This body is the fixed half of a robot's wrist: it carries the tilting hand and houses mitre gears, up to 52 mm across, that turn two drives through 90°. From the point where forearm axis x meets tilt axis y, it joins the forearm at x = −160 (74 mm spigot 4 mm long, twelve M6 on a 108 mm circle); along x it holds 55 mm bearings at −92 to −82 and −54 to −44, a 55 mm seal at −102 and a 22 mm bearing at 21 to 28; along y it takes the tilt reducer's 116 mm carrier at −58 (62 mm pilot, sixteen M6 threads on a 96 mm circle, within 111° of straight ahead, and a 6 mm pin at x = −48 that stands out 7 mm) and a 40 mm cartridge from 42 to 24, held by four M4 screws on a 50 mm circle. The hand tilts 125° each way with 582 N m at peak, passing 38.6 mm from the x axis over the neck; the gearbox runs warm and wet outside, and 1,500 are needed yearly.

Two rows of bearing seats cross in a short body, so I cast it on one core and machine the bores. Ductile iron grows with heat almost as the bearings do. In aluminium a 55 mm seat would open by some 0.03 mm over 50 K.

The hand's path fixes the neck. At 73 mm high it stays about 2 mm clear, and it still leaves 9 mm of iron round the 55 mm bore. The neck is 78 mm wide with its corners rounded. Stress is only about 12 MPa at 582 N m, so room and stiffness decide here.

The collar is 24 mm thick to give the M6 screws their thread. On the reducer's side a flange 25 mm thick, 146 mm across at its face and 124 mm behind, takes the sixteen screws. Behind it the barrel slims to 74 mm, so a key can reach the heads; none sit behind the neck, where no key would fit.

The model, in CadQuery:

```python
"""Wrist body."""

import math
import cadquery as cq


def polar(radius, angle):
    return radius * math.cos(math.radians(angle)), radius * math.sin(math.radians(angle))


DRAFT = 1
LEAD_IN = 0.5
RUN_OUT = 0.5  # what a reamer leaves at the floor of a blind seat
PLAY = 0.04
J5_BODY_ANGLES = [90 + side * angle for side in (1, -1) for angle in (7, 21, 35, 55, 69, 83, 97, 111)]
NOSE = 4  # a carrier's pilot
COLLAR_PILOT = 74
COLLAR = 126
COLLAR_SCREWS = [polar(54, 45 + 90 * k + step) for k in range(4) for step in (-15, 0, 15)]
COLLAR_X, COLLAR_THICKNESS = -160, 24
NECK_WIDTH, NECK_HEIGHT, NECK_EDGE = 78, 73, 20
CARRIER_FACE = -58
BARREL_END, BARREL_ROOM, QUILL_WAY, QUILL_SHOULDER = 42, 58, 52.6, -44
BARREL_PROFILE = [(CARRIER_FACE, 73, 0), (-45, 73, 3), (-44, 62, 2), (-32, 61, 3), (-31, 37, 3), (BARREL_END, 37, 0)]  # y, radius, blend
BARREL_ROOM_END, PILOT_X = -15, 21  # beyond the large mitre the front wall is thick, and carries the stub shaft's nose
CARTRIDGE_SCREWS = [polar(25, 45 + 90 * k) for k in range(4)]
DRILL_POINT = 140
POINT_SLOPE = math.tan(math.radians(DRILL_POINT / 2))


def outline(plane, corners):
    """A closed outline through corners (u, v, blend)."""
    arcs = []
    for a, b, c in zip(corners[-1:] + corners[:-1], corners, corners[1:] + corners[:1]):
        corner, radius = cq.Vector(*b[:2]), b[2]
        if not radius:
            arcs.append((corner, None, corner))
            continue
        u = (cq.Vector(*a[:2]) - corner).normalized()
        v = (cq.Vector(*c[:2]) - corner).normalized()
        half = u.getAngle(v) / 2
        run = radius / math.tan(half)
        middle = corner + (u + v).normalized() * (radius / math.sin(half) - radius)
        arcs.append((corner + u * run, middle, corner + v * run))
    path = plane.moveTo(arcs[0][2].x, arcs[0][2].y)
    for start, middle, end in arcs[1:] + arcs[:1]:
        path = path.lineTo(start.x, start.y)
        if middle is not None:
            path = path.threePointArc((middle.x, middle.y), (end.x, end.y))
    return path.close()


def slab(x0, x1, width, height, blend, edge):
    """A cast block with draft from the parting at z = 0 and rounded edges at its two ends."""
    sections = []
    for z in (-height / 2, 0, height / 2):
        lean = abs(z) * math.tan(math.radians(DRAFT))  # how far a cast wall leans in
        low, high, side, r = x0 + lean, x1 - lean, width / 2 - lean, blend - lean
        corners = [(low, -side, r), (high, -side, r), (high, side, r), (low, side, r)]
        sections.append(outline(cq.Workplane("XY", origin=(0, 0, z)), corners).val())
    block = cq.Workplane(obj=cq.Solid.makeLoft(sections, True))
    return block.faces("<Z").edges().fillet(edge).faces(">Z").edges().fillet(edge)


def drilled(plane, points, diameter, depth, thread=0, tapped=0):
    """Drilled holes that go down from the plane, threaded over the tapped length."""
    r = diameter / 2
    mouth = [(thread / 2, 0), (thread / 2, -tapped), (r, -tapped)] if thread else [(r, 0)]
    drill = (
        cq.Workplane("XZ")
        .polyline([(0, 0), *mouth, (r, -depth), (0, -depth - r / POINT_SLOPE)])
        .close()
        .revolve(360, (0, 0), (0, 1))
        .val()
    )
    return plane.pushPoints(points).eachpoint(lambda loc: drill.moved(loc), True)


# casting
collar = outline(
    cq.Workplane("XY"),
    [
        (COLLAR_X - NOSE, 0, 0),
        (COLLAR_X - NOSE, COLLAR / 2, 0),
        (COLLAR_X + COLLAR_THICKNESS - 1, COLLAR / 2, 3),
        (COLLAR_X + COLLAR_THICKNESS, NECK_HEIGHT / 2 - 2, 0),
        (COLLAR_X + COLLAR_THICKNESS, 0, 0),
    ],
).revolve(360, (0, 0), (1, 0))
neck = slab(COLLAR_X, 15, NECK_WIDTH, NECK_HEIGHT, NECK_EDGE + 2, NECK_EDGE)
neck_pad = slab(-150, -104, 94, 32, 7, 4)
barrel = outline(
    cq.Workplane("XY"),
    [(0, CARRIER_FACE, 0), *[(r, y, blend) for y, r, blend in BARREL_PROFILE], (0, BARREL_END, 0)],
).revolve(360, (0, 0), (0, 1))
body = collar.union(neck).union(neck_pad).union(barrel)

# collar face, around the spigot
body = body.cut(
    cq.Workplane("YZ", origin=(COLLAR_X, 0, 0)).circle(COLLAR / 2 + 2).circle(COLLAR_PILOT / 2 - PLAY).extrude(-NOSE - 1)
)

# bearing bore with its circlip groove, then the mitre way
mouth, bore = COLLAR_X - NOSE, 55 / 2
quill_room = (
    cq.Workplane("XY")
    .polyline([
        (mouth, 0), (mouth, bore + LEAD_IN), (mouth + LEAD_IN, bore),
        (-94.5, bore), (-94.5, 29), (-92.4, 29), (-92.4, bore),
        (QUILL_SHOULDER, bore), (QUILL_SHOULDER, QUILL_WAY / 2),
        (QUILL_SHOULDER + 30, QUILL_WAY / 2), (QUILL_SHOULDER + 30, QUILL_WAY / 2 - 3),
        (0, QUILL_WAY / 2 - 3), (0, 0),
    ])
    .close()
    .revolve(360, (0, 0), (1, 0))
)

# carrier pilot, gear room and cartridge bore
barrel_room = (
    cq.Workplane("XY")
    .polyline([
        (0, CARRIER_FACE), (31 + LEAD_IN, CARRIER_FACE), (31, CARRIER_FACE + LEAD_IN),
        (31, CARRIER_FACE + NOSE + 1), (BARREL_ROOM / 2, CARRIER_FACE + NOSE + 1),
        (BARREL_ROOM / 2, BARREL_ROOM_END), (PILOT_X - 1.5, BARREL_ROOM_END),
        (PILOT_X - 1.5, 23), (20, 23),
        (20, BARREL_END - LEAD_IN), (20 + LEAD_IN, BARREL_END), (0, BARREL_END),
    ])
    .close()
    .revolve(360, (0, 0), (0, 1))
)

# a reamed seat deep in the casting; a larger drill's point gives the lead-in
seat = PILOT_X - 1
pilot_bearing = (
    cq.Workplane("XY")
    .polyline([
        (seat - 6, 0), (seat - 6, 12.5), (seat + 0.3, 12.5), (seat + 0.3 + 1.5 / POINT_SLOPE, 11),
        (seat + 8.5, 11), (seat + 8.5, 11 - RUN_OUT / 2),
        (seat + 8.5 + RUN_OUT, 11 - RUN_OUT / 2), (seat + 8.5 + RUN_OUT, 0),
    ])
    .close()
    .revolve(360, (0, 0), (1, 0))
)
body = body.cut(quill_room).cut(barrel_room).cut(pilot_bearing)

# J5 carrier: dowel slot, screw holes and spot faces
body = body.cut(cq.Workplane("XZ", origin=(-48, CARRIER_FACE, 0)).slot2D(8, 6.02).extrude(-8))
heads = cq.Workplane("ZX", origin=(0, CARRIER_FACE + 25, 0)).pushPoints([polar(48, a) for a in J5_BODY_ANGLES])
body = body.cut(heads.circle(11 / 2).extrude(3))
heads = cq.Workplane("ZX", origin=(0, CARRIER_FACE + 25, 0)).pushPoints([polar(48, a) for a in J5_BODY_ANGLES])
body = body.cut(heads.circle(6.6 / 2).extrude(-26))

# collar and cartridge screws
body = body.cut(drilled(cq.Workplane("ZY", origin=(COLLAR_X, 0, 0)), COLLAR_SCREWS, 5, 27.5, 6, 25.5))
body = body.cut(drilled(cq.Workplane("ZX", origin=(0, BARREL_END, 0)), CARTRIDGE_SCREWS, 3.3, 10, 4, 8.5))

# grease port of the barrel
body = body.cut(cq.Workplane("YX", origin=(0, 0, -35)).circle(8).extrude(3))
body = body.cut(drilled(cq.Workplane("YX", origin=(0, 0, -35)), [(0, 0)], 6.8, 22, 8, 20))

# port for the leak test of the forearm
collar_port = (-150, 0, COLLAR / 2 - 2)
body = body.cut(cq.Workplane("XY", origin=collar_port).circle(6).extrude(3))
body = body.cut(drilled(cq.Workplane("XY", origin=collar_port), [(0, 0)], 5, 12.5, 6, 10.5))
body = body.cut(drilled(cq.Workplane("XY", origin=collar_port), [(0, 0)], 4, COLLAR / 2 - bore))

result = body
```
